Behind the buttons of a robot's last joint, a plastic cover closes a cast housing that holds electronics. The joint between them must keep out dust and splashes.

- At the joint the outside is nearly round: 41.9 mm from centre to side, with corners standing out by 1.3%.
- The casting's flat rim runs from 1.8 to 4.0 mm inside that outline.
- The cover's shelf faces it from 1.1 to 3.2 mm inside the outline, and stops 1.3 mm above the rim.
- A lip on the cover surrounds the joint, its inner face 1.1 mm inside the outline.
- Three M3 screws set the cover's height. They should not have to bend it.
- Casting and paint make the rim slightly uneven.
- The cover comes off for service and goes back on the same seal.
- IP54, 0 to 45 °C; 1,000 a year.

With only three screws and a plastic cover, the seal has to be soft. A solid rubber ring would lift the cover between them. Closed-cell foam follows an uneven rim at low force and does not soak up water.

I take 2 mm sheet, which the cover presses to 1.3 mm. That is 35%, enough to take up paint and casting errors.

The ring is 2.4 mm wide. Its inner edge follows the casting's. Its outer edge lies 1.6 mm inside the outline, so it clears the lip by 0.5 mm and overhangs the rim by only 0.2 mm. The shelf and the rim overlap over 1.4 mm, and that is the width that seals.

So narrow a ring would wander during fitting, so it has an adhesive back and is stuck to the casting. It then stays there when the cover is lifted. A steel-rule die cuts it from sheet, with no mould to pay for.

The part in CadQuery (millimetres):

```python
"""Last gasket."""

import math
import cadquery as cq

LEAD = 0.5  # lead-in chamfers
FOAM, GASKET = 2, 1.3  # the caps' closed-cell gaskets, free and squeezed
WALL, SEAM = 4, 48
BARREL = ((-62, 42, 0), (-20, 43.2, 0.003), (25, 42.8, 0.008), (73, 40.9, 0.018))
LAP = 3
CAP_LIP_WALL = 1.1  # the lip


def polar(r, angle):
    return r * math.cos(math.radians(angle)), r * math.sin(math.radians(angle))


def spaced(count, start=0):
    return [start + 360 * k / count for k in range(count)]


def squarish(half, squareness, angle):
    """A point of a rounded square; squareness is the share by which its corners stand out of the circle."""
    return polar(half * (1 + squareness * math.sin(math.radians(2 * angle)) ** 2), angle)


def row_at(rows, z, wall=0):
    """The row at z on the smooth curve through the given ones."""
    weights = [math.prod((z - b[0]) / (a[0] - b[0]) for b in rows if b is not a) for a in rows]
    half, squareness = (sum(w * row[k] for w, row in zip(weights, rows)) for k in (1, 2))
    return half - wall, squareness


def rim_points(wall, lift):
    """Where the plane at lift over the seam meets the barrel, in that plane."""
    half, squareness = row_at(BARREL, SEAM + lift, wall)
    return [squarish(half, squareness, angle) for angle in spaced(24)]


outer = rim_points(CAP_LIP_WALL + LEAD, LAP + GASKET / 2)
inner = rim_points(WALL, LAP)

result = (
    cq.Workplane("XY")
    .spline(outer, periodic=True, parameters=list(range(len(outer) + 1)), makeWire=True)
    .spline(inner, periodic=True, parameters=list(range(len(inner) + 1)), makeWire=True)
    .extrude(FOAM)
)
```
